Four bearers stand fore and aft on the pan of a biosafety cabinet and carry its loose work tray and front grille, 82 mm above the pan's floor; we need 8,000 a year. Measured forward from the rear wall, M5 studs stand up from the pan at 79 and 579 mm, the grille's edges rest at 542 and 655 mm, a 6 mm prop axle crosses at 430 mm, 12.5 mm above the floor, and a 4 mm spigot, 7 mm left of the studs, comes down 4.5 mm below the tray at 528 mm to stop it sliding. The tray's rear lip hangs at 5 mm, 89.5 mm above the floor, and must pivot there when the tray is tilted; one bearer may take the whole 250 N load, lies among spills wiped up with ethanol or bleach, and has room from 2 to 660 mm.

The bearer needs a long flat top, a foot on the studs and an upright face for the axle. One folded C-section gives all three. It is laser cut and braked from 1.5 mm 304, which bears ethanol, and bleach if it is rinsed off.

- **Section:** the top flange is 22 mm wide and the foot 34 mm. If 250 N bears on only 100 mm of the flange's edge, its root sees 250 × 20.5 / 37.5 = 137 MPa.
- **Length:** 653 mm reaches under both edges of the grille.
- **Rear end:** the flange is cut away and the web rises to a step 89 mm above the floor. That is 0.5 mm under the tray's lip, so the tray lies on the flange and meets the step only when tilted. A lug behind the step keeps the lip from slipping off.
- **Notch:** 8 mm wide, it catches the 4 mm spigot with 2 mm of play each way.
- **Axle hole:** 6.3 mm lets the prop turn.

The model, in build123d:

```python
"""Tray support. Its y runs rearward from its middle, 329 mm forward of the rear wall; its z runs up from the pan's floor.

The constants have other origins: WORK, BEARER and PROP_Z are heights from the pan's underside, 1.5 mm below its floor;
TRAY_REAR, KNOB_Y, SUPPORT_Y and PROP_Y count from the cabinet's back, 100 mm behind the rear wall.
"""

from itertools import pairwise
from build123d import *

T = 1.5
M5 = 5.5
WORK = 97
TRAY_REAR = -105
DISH = 12
TRAY_LIP = 6  # the rim is turned down all round
KNOB_Y = -628
BEARER = WORK - DISH - T  # top of the tray supports
SUPPORT_Y = -429
SUPPORT_L = 653
SUPPORT_STUDS = ((20, -250), (20, 250))
SUPPORT_TOP, SUPPORT_FOOT = 22, 34
PROP_Y = -530
PROP_Z = 14
PROP_D = 6
CUT = Mode.SUBTRACT


def folded(*points, t=T, r=None):
    """Sketches the section of a folded sheet. It lies left of the line through the points; r: inside radii."""
    line = [Vector(p) for p in points]
    left = [(b - a).normalized().rotate(Axis.Z, 90) for a, b in pairwise(line)]
    other = [p + (m + n) * (t / (1 + m.dot(n))) for p, m, n in zip(line, left[:1] + left, left + left[-1:])]
    with BuildSketch() as section:
        Polygon(*line, *other[::-1], align=None)
        for k, radius in enumerate(r or [t] * (len(line) - 2), 1):
            corners = (other[k], line[k]) if left[k - 1].cross(left[k]).Z > 0 else (line[k], other[k])
            for corner, size in zip(corners, (radius, radius + t)):
                fillet(section.vertices().sort_by_distance(corner)[0], size)
    add(section.sketch)


def patch(x0, y0, x1, y1, mode=Mode.ADD):
    """Sketches a rectangle between two corners."""
    with Locations(((x0 + x1) / 2, (y0 + y1) / 2)):
        Rectangle(abs(x1 - x0), abs(y1 - y0), mode=mode)


def circles(d, places, mode=Mode.ADD):
    with Locations(*places):
        Circle(d / 2, mode=mode)


step, end, root = TRAY_REAR - 4 - SUPPORT_Y, SUPPORT_L / 2, BEARER - 4 * T
with BuildPart() as support:
    with BuildSketch(Plane.XZ):
        folded((SUPPORT_TOP, BEARER - T), (0, BEARER - T), (0, 0), (SUPPORT_FOOT, 0))
    extrude(amount=SUPPORT_L / 2, both=True)
    with BuildSketch():
        circles(M5, SUPPORT_STUDS)
    extrude(amount=T, mode=CUT)
    with BuildSketch(Plane.YZ):
        circles(PROP_D + 0.3, [(PROP_Y - SUPPORT_Y, PROP_Z - T)])
        patch(step - 3, root, end, WORK)
    extrude(amount=SUPPORT_TOP, mode=CUT)
    with Locations((SUPPORT_TOP, KNOB_Y - SUPPORT_Y, BEARER)):  # a knob's spigot keeps the tray from sliding forward
        Box(32, 8, 6 * T, mode=CUT)
    with BuildSketch(Plane.YZ):  # the tray's rear lip pivots on this step, against a lug
        patch(step, root, end, WORK - TRAY_LIP - T - 0.5)
        patch(end - 2, root, end, WORK - 2 * T)
    extrude(amount=T)

result = support.part
```
